- Job: hold a 0.075 mm heated colour film clear of a robot's back. The film must warm by 14 K in seconds, so contact with it has to be as small as possible.
- Datum: x back from the snout, z from the floor.
- Film: a cone over two half ellipses, cut off above their widest point. At x = 58.5 the ellipse's half width is 33, its rise 29, crown z 82, the film's lower edge z 62. At x = 114 these are 36, 23, 81 and 67. The front edge leans 8° and the rear 7°, lower ends rearward.
- Copper bars 0.1 mm thick lie inside the film along its lower edges.
- Trunk cover below, glued to this part: half width 29.5 to 30.5, crown z 78.5 to 77.5, starting at x = 62.8.
- Head cover: reaches back to x = 62 under the film's front edge. It is not joined to this part, and the trunk cover must lift off past it.
- Load: a finger on the film.
- Quantity: 2 a year.

Only the film's ends need support, so it is glued to two rims just 1 mm wide. Everywhere else the frame stays 1.1 mm under the film's outer face, which leaves about 1 mm of air, and slightly less behind the copper bars.

A finger may press on the film, so a hoop 2.6 mm wide stiffens each rim, and a rail along each lower edge ties the hoops together. The rail is 2.4 mm thick at its ends and about 2 mm near x = 90, where the trunk's surface trims its back.

The film flares wider than the trunk: at the rear the gap at the sides is over 5 mm, more than the rim's 4.5 mm depth. Struts at x = 72 and 98 therefore carry the rails on both sides. The front rim hangs over the head cover with 0.3 mm of room, so the trunk cover still lifts away.

The underside copies the trunk's surface with 0.05 mm for glue. Powder printing in PA12 gives this open, curved frame without supports to cut away.

The model, in FreeCAD:

```python
"""Shoulder spacer."""

import math

import FreeCAD as App
import Part
from FreeCAD import Vector

PATCHES = {
    "Shoulder": ((58.5, 33, 82, 29, 62, 8), (114, 36, 81, 23, 67, 7)),
}
HEATER_FILM = (
    ("cover", "clear polyurethane varnish", 4.4),
    ("patterned heater", "silver nanowires 30 nm x 25 um, sprayed from ethanol", 0.1),
    ("insulation", "clear polyurethane varnish", 4.4),
    ("uniform heater", "silver nanowires 30 nm x 25 um, sprayed from ethanol", 0.1),
    ("base", "heat-stabilised PET film", 36),
)
INKS = (("absorber", "black acrylic ink", 15), ("colour", "cholesteric liquid crystal ink: red at 25.5 C, green at 28, blue at 36", 15))
FILM, GLUE = round(sum(um for *_, um in HEATER_FILM + INKS)) / 1000, 0.05  # the whole laminate, and its bond line
RIM, RIM_DEEP = 1, 4.5  # width, depth
RAIL, RAIL_BACK, RAIL_HIGH, SLIDE = (1.1, 3.5), 0.3, 2.8, 0.3  # rail: its faces under the skin, its foot and top over the lower edge; room round the other shells
HOOP = 2.6  # stiffens each rim, as far under the skin as the rails
STRUT, STRUTS = 2.5, {"Shoulder": (72, 98)}  # they carry the rails where a rim stands off the body
HULLS = {
    "Head": ((6, 21, 34, 74.5, 21), (62, 29.5, 24, 78.5, 26)),
    "Trunk": ((62, 29.5, 24, 78.5, 26), (90, 30, 20, 78, 18), (117, 30.5, 20, 77.5, 22), (145, 30.5, 20, 77.5, 21), (173, 27.8, 20, 77.5, 15), (198, 26.5, 20, 80, 18), (221, 25.5, 22, 78, 20)),
}
SEAM = 44  # height of the seam between the shells' halves
SHELLS = {"Head": (5, 9, SEAM, 0), "Trunk": (1.6, 10, SEAM, 1)}


def sin(degrees):
    return math.sin(math.radians(degrees))


def cos(degrees):
    return math.cos(math.radians(degrees))


def slab(points):
    """A side view's polygon, given as (x, z), extruded across the whole body."""
    corners = [Vector(x, -60, z) for x, z in points]
    return Part.Face(Part.makePolygon(corners + corners[:1])).extrude(Vector(0, 120, 0))


def arch_point(patch, x, angle, inset=0.0):
    """The point of a patch whose face leans by this angle from the crown. Equal angles lie on one straight line, so the patch unrolls."""
    ends = []
    for at, wide, top, rise, *_ in PATCHES[patch]:
        h = math.hypot(wide * sin(angle), rise * cos(angle))
        ends.append(Vector(at, (wide**2 / h - inset) * sin(angle), top - rise + (rise**2 / h - inset) * cos(angle)))
    return ends[0] + (ends[1] - ends[0]) * ((x - ends[0].x) / (ends[1].x - ends[0].x))


def envelope(patch, inset):
    """The solid cone under a patch, longer and deeper than the patch."""
    arches = []
    for x in (PATCHES[patch][0][0] - 2 - inset, PATCHES[patch][1][0] + 8 + inset):
        points = [arch_point(patch, x, 7.5 * k, inset) for k in range(-12, 13)]
        feet = [Vector(x, p.y, 15 - inset) for p in (points[-1], points[0])]
        curve = Part.BSplineCurve()
        curve.interpolate(Points=points, Parameters=[float(k) for k in range(25)])
        arches.append(Part.Wire([curve.toShape(), *Part.makePolygon([points[-1], *feet, points[0]]).Edges]))
    return Part.makeLoft(arches, True, True)


def side_outline(patch):
    """The patch seen from the side: lower front, lower rear, upper rear and upper front corner."""
    (x0, _, top0, _, low0, lean0), (x1, _, top1, _, low1, lean1) = PATCHES[patch]
    corner = lambda x, top, z, lean: (x + (top - z) * sin(lean) / cos(lean), z)
    return [corner(x0, top0, low0, lean0), corner(x1, top1, low1, lean1), corner(x1, top1, top1 + 5, lean1), corner(x0, top0, top0 + 5, lean0)]


def lower_edge(patch, x):
    (x0, z0), (x1, z1) = side_outline(patch)[:2]
    return z0 + (z1 - z0) * (x - x0) / (x1 - x0)


def rim_lines(patch):
    """The middle of each rim, seen from the side: its lower and upper end."""
    low_front, low_rear, high_rear, high_front = side_outline(patch)
    inside = RIM / 2 + 0.1
    return [[(x + inside, z) for x, z in (low_front, high_front)], [(x - inside, z) for x, z in (low_rear, high_rear)]]


def hull(shell, inset=0.0):
    """The shell's outer body, or what lies so far inside it; that runs past an open end."""
    _, bilge, _, closed = SHELLS[shell]
    rows = HULLS[shell]
    sections = []
    for k, (x, wide, floor, top, rise) in enumerate(rows):
        for end, row, inward in ((0, 0, 1), (1, len(rows) - 1, -1)):
            if k == row:
                x += inward * (inset if closed == end else -abs(inset))
        w, spring = wide - inset, top - rise
        low, r = floor + inset, bilge - inset
        mid = r * (1 - cos(45))
        section = Part.Wire([
            Part.Ellipse(Vector(0, spring, 0), w, rise - inset).toShape(0, math.pi),
            Part.LineSegment(Vector(-w, spring, 0), Vector(-w, low + r, 0)).toShape(),
            Part.Arc(Vector(-w, low + r, 0), Vector(-w + mid, low + mid, 0), Vector(-w + r, low, 0)).toShape(),
            Part.LineSegment(Vector(-w + r, low, 0), Vector(w - r, low, 0)).toShape(),
            Part.Arc(Vector(w - r, low, 0), Vector(w - mid, low + mid, 0), Vector(w, low + r, 0)).toShape(),
            Part.LineSegment(Vector(w, low + r, 0), Vector(w, spring, 0)).toShape(),
        ])
        section.Placement = App.Placement(Vector(x, 0, 0), App.Rotation(Vector(1, 1, 1), 120))  # x to y, y to z
        sections.append(section)
    return Part.makeLoft(sections, True, False, False, 8)


patch = "Shoulder"

shell = "Trunk"
rims = rim_lines(patch)
foot = lambda x: max(lower_edge(patch, x), SHELLS[shell][2]) + 1
top = lambda x: lower_edge(patch, x) + RAIL_HIGH
band = lambda a, b, low, high: [(a, lower_edge(patch, a) + low), (b, lower_edge(patch, b) + low), (b, high(b)), (a, high(a))]

front, rear = [
    slab([(x0 - RIM / 2, z0 + 0.1), (x0 + RIM / 2, z0 + 0.1), (x1 + RIM / 2, z1), (x1 - RIM / 2, z1)])
    for (x0, z0), (x1, z1) in rims
]
arches = front.fuse(rear)
arches = arches.cut(envelope(patch, RIM_DEEP))
arches = arches.common(envelope(patch, FILM + GLUE))

part = slab(band(rims[0][0][0], rims[1][0][0], RAIL_BACK, top))
hoops = [
    slab([(x0, z0 + 1), (x0 + inward, z0 + 1), (x1 + inward, z1), (x1, z1)])
    for ((x0, z0), (x1, z1)), inward in zip(rims, (HOOP, -HOOP))
]
part = part.multiFuse(hoops).removeSplitter()
part = part.cut(envelope(patch, RAIL[1]))
struts = []
for x in STRUTS[patch]:
    z = lower_edge(patch, x) + 1
    struts.append(Part.makeBox(STRUT, 120, foot(x) + STRUT - z, Vector(x - STRUT / 2, -60, z)))
part = part.multiFuse(struts).removeSplitter()
part = part.common(envelope(patch, RAIL[0]))
part = part.fuse(arches).removeSplitter()
part = part.cut(hull(shell, -GLUE))
part = part.cut(hull("Head", -SLIDE))  # the rim reaches over the neck's seam

result = part
Part.show(result)
```
